- Leads 50 A from a breaker's incoming terminal to its short-circuit coil.
- Datum: x=0 rail seat (front negative), y=0 bottom of the 92 mm high breaker, z=0 mid-pole; mm.
- An M5 screw at y=85.2 presses on the front face, x=−25.9, at 2.5 Nm. A steel cage clamps the cable, up to 25 mm², against the back.
- The cable comes from the top through a mouth 7.5 wide. Live metal must end at least 3 below the top, out of a fingertip's reach.
- A wall of the case, y 78.75 to 80.75, has a passage 7.3 wide. Below it is a ledge at y=75.35. Pulling or pushing the cable must not shift the plate.
- The coil's end, 2.8 mm copper wire, lies across the front face at y=70.6 and is welded on.
- The coil's other end joins a conductor that reaches up to y=60.1; the two may not touch.
- 200,000 a year.

A straight strip does the job: 1.2 x 7 mm of copper, 19.7 mm long, cut in a progressive die. It carries 50 A / 8.4 mm² = 6 A/mm². From screw to coil that is about 30 µΩ, or less than 0.1 W.

- The strip is 7 mm wide, to pass the 7.3 mm opening in the case.
- Between y=75.5 and 78.6 it widens to 9 mm. These wings are too wide for the opening, so a pull on the cable ends at the wall. The ledge below stops a push.
- The top is at y=89, 3 mm inside the cable's mouth.
- The lower end runs 1.3 mm past the axis of the coil's wire, which backs almost the whole wire for welding. It still leaves 9.2 mm to the next conductor, so the coil isn't bridged.
- Silver plating, 3 µm, follows the welding and covers the joint too.

The model, in FreeCAD:

```python
"""Line plate."""

import FreeCAD as App
import Part
from FreeCAD import Vector

HEIGHT = 92
PLAY = 0.15
TERMINAL_Y = 6.8
STRIP_T, STRIP_W, WING_R = 1.2, 7, 0.6  # half-hard copper strip
WING = 9
PLATE_X = -25.9
PLATE_END = 3  # the plates end this far inside the wire mouths, beyond a fingertip
CAGE_H = 8.6
ROOF = TERMINAL_Y + CAGE_H / 2 + PLAY
SHELF = HEIGHT - ROOF
SHELF_T = 2
COIL_TURNS = 4
COIL_PITCH = 2.95
YOKE_LOW = 57
YOKE_HIGH = 72.4
COIL_LOW = (YOKE_LOW + YOKE_HIGH - COIL_TURNS * COIL_PITCH) / 2

TOP_Y = HEIGHT - PLATE_END
LINE_PATH, LINE_WINGS = (COIL_LOW + COIL_TURNS * COIL_PITCH - 1.3, TOP_Y), (75.5, SHELF - SHELF_T - PLAY)


def strip(low, high, thickness, width, x=PLATE_X):
    return Part.makeBox(thickness, high - low, width, Vector(x, low, -width / 2))


def wings(low, high, width=WING, x=PLATE_X):
    """The wide part of a strip, which bears on a wall of the case."""
    box = strip(low, high, STRIP_T, width, x)
    corners = [e for e in box.Edges if e.BoundBox.XLength > STRIP_T / 2]
    return box.makeFillet(WING_R, corners)


plate = strip(*LINE_PATH, STRIP_T, STRIP_W).fuse(wings(*LINE_WINGS)).removeSplitter()

result = plate
Part.show(result)
```
